An inductive switch of 8 mm diameter tells a robot where a gripper jaw stands. It needs a target that rides on the jaw and that the user can set to any point of the stroke.

Distances are from the gripper's middle, with the jaw shut.

- The jaw moves 10 mm outward. The switch is fixed, its axis at 47.25 mm, and looks down at the jaw.
- The jaw has a groove 10 mm wide with a flat floor, and M3 threads in it at 37 and 46 mm.
- The housing leaves a tunnel over the groove, 10.6 mm wide, with its roof 13.6 mm above the 0.8 mm sheet that lines the groove's floor.
- The target must not turn when its screw is tightened.
- No load except the jaw's own acceleration; oil mist.
- 20,000 a year, two per gripper.

The switch needs steel close to its face, so the target is a post 13.2 mm tall, which passes 0.4 mm under the tunnel's roof. It is 4 mm thick along the travel and 9.7 mm wide, so the 10 mm groove keeps it square while the screw is tightened.

Setting comes from a 2 mm foot with a slot for an M3 screw. The screw can sit 5.2 to 11.2 mm from the post's middle; nearer, its head would touch the post. On the 46 mm thread with the post inward, the post covers 34.8 to 40.8 mm. Turned round on the 37 mm thread it covers 42.2 to 48.2 mm. The 1.4 mm between is less than the post's own thickness, so the whole stroke is served by one part.

It is milled from free-cutting steel and blackened against the oil mist.

CAD program (FreeCAD, mm):

```python
"""A switch cam. Its post stands at x = 0; z = 0 is the gripper's mounting face, 43.2 mm above the cam's sole."""

import FreeCAD as App
import Part
from FreeCAD import Vector

CLEAR = {2: 2.4, 2.5: 2.9, 3: 3.4, 4: 4.5, 6: 6.6}  # ISO 273 medium
A_CAM_FLOOR = 44
A_CAM_WIDTH, A_CAM_TOP, A_CAM_POST, A_CAM_FOOT = 9.7, 30, 4, (14, 2)  # the foot's reach from the post's middle, and thickness
A_CAM_SETTING = (5.2, 11.2)
A_WIPER_T = 0.8
A_CAM_SOLE = A_CAM_FLOOR - A_WIPER_T


def slot(x0, x1, width, z, height):
    """An upright slot along x, by the centres of its ends."""
    r = width / 2
    edges = [
        Part.LineSegment(Vector(x0, -r, z), Vector(x1, -r, z)).toShape(),
        Part.Arc(Vector(x1, -r, z), Vector(x1 + r, 0, z), Vector(x1, r, z)).toShape(),
        Part.LineSegment(Vector(x1, r, z), Vector(x0, r, z)).toShape(),
        Part.Arc(Vector(x0, r, z), Vector(x0 - r, 0, z), Vector(x0, -r, z)).toShape(),
    ]
    return Part.Face(Part.Wire(edges)).extrude(Vector(0, 0, height))


foot = Part.makeBox(A_CAM_FOOT[0], A_CAM_WIDTH, A_CAM_FOOT[1], Vector(0, -A_CAM_WIDTH / 2, -A_CAM_SOLE))
foot = foot.cut(slot(A_CAM_SETTING[0], A_CAM_SETTING[1], CLEAR[3], -A_CAM_SOLE - 1, A_CAM_FOOT[1] + 2))
post = Part.makeBox(A_CAM_POST, A_CAM_WIDTH, A_CAM_SOLE - A_CAM_TOP,
                    Vector(-A_CAM_POST / 2, -A_CAM_WIDTH / 2, -A_CAM_SOLE))
cam = foot.fuse(post).removeSplitter()

result = cam
Part.show(result)
```
